A crosspiece of 20-series slotted aluminium profile, with 6 mm slots, lies across the two lower rails of a wheelchair. We want a bar below the rails, opposite its front edge, that clamps it down and helps to hold the rails at their distance.

The rails are 22 mm tubes with their axes 424 mm apart. One vertical M5 screw comes up through the bar and the middle of each rail into the crosspiece. Under each screw head is a washer 15 mm across.

The cross brace can push the rails apart with 1,700 N; let the bar bear all of it. The caster tyres swing past 42 mm below the rails, and the drive tyres start 253 mm from the chair's middle. Ten a year will do.

For ten bars a year, the cheapest piece is one cut from stock that the shop already buys. A single 20 x 20 mm cell of the crosspiece's profile family, in 6063, is sawn to 480 mm and anodised.

Two 5.5 mm holes, 424 mm apart, go straight through from slot to slot. The 15 mm washers bridge the slot's 6.2 mm mouth, so the screws pull on both lips. About 147 mm² of metal remains at a hole, and 1,700 N gives about 12 MPa. The rails pull at the bar's top face, 10 mm above its axis, so they also bend it: 17 N m on a section modulus of about 730 mm³ adds 23 MPa. That makes about 35 MPa, and 6063-T6 yields at 170 MPa.

The bar ends 28 mm beyond each hole, 13 mm short of the drive tyres. With washers and screw heads it hangs about 27 mm below the rails, inside the 42 mm that the casters leave.

CAD program (FreeCAD, mm):

```python
"""Clamp bar, drawn along z with its middle at the origin; y points up in the chair."""

import math
import FreeCAD as App
import Part
from FreeCAD import Vector


def sin(a):
    return math.sin(math.radians(a))


def cos(a):
    return math.cos(math.radians(a))


def polar(r, a, about=(0, 0)):
    return about[0] + r * cos(a), about[1] + r * sin(a)


def circle_of(r, count, first=0, about=(0, 0)):
    return [polar(r, first + 360 * k / count, about) for k in range(count)]


def cross_hole(centre, along, d, across):
    """A hole right through a tube or bar that is so wide across."""
    return Part.makeCylinder(d / 2, across + 2, centre - along * (across / 2), along)


def prism(points, length):
    corners = [Vector(x, y, -length / 2) for x, y in points]
    return Part.Face(Part.makePolygon(corners + corners[:1])).extrude(Vector(0, 0, length))


Y = Vector(0, 1, 0)
SIDES = (1, -1)  # left, right
CLEAR = {3: 3.4, 4: 4.5, 5: 5.5, 6: 6.6, 8: 8.5}
FRAME_X = 212
CELL = 20
CROSSPIECE_L = 480
SLOT = [(3.1, 0), (3.1, 1.8), (5.5, 1.8), (5.5, 3.4), (2.3, 6.6)]  # half a T-slot: across, deep
CORE = 4.2
CLAMP_BAR_HOLES = [cross_hole(Vector(0, 0, s * FRAME_X), Y, CLEAR[5], CELL) for s in SIDES]

notch, half = [*[(-u, v) for u, v in SLOT], *SLOT[::-1]], CELL / 2
outline = [(-half, -half), *[(u, v - half) for u, v in notch], (half, -half), *[(half - v, u) for u, v in notch]]
outline += [(-u, -v) for u, v in outline]

bar = prism(outline, CROSSPIECE_L)
bar = bar.cut(prism(circle_of(CORE / 2, 8, 22.5), CROSSPIECE_L))
for hole in CLAMP_BAR_HOLES:
    bar = bar.cut(hole)

result = bar
Part.show(result)
```
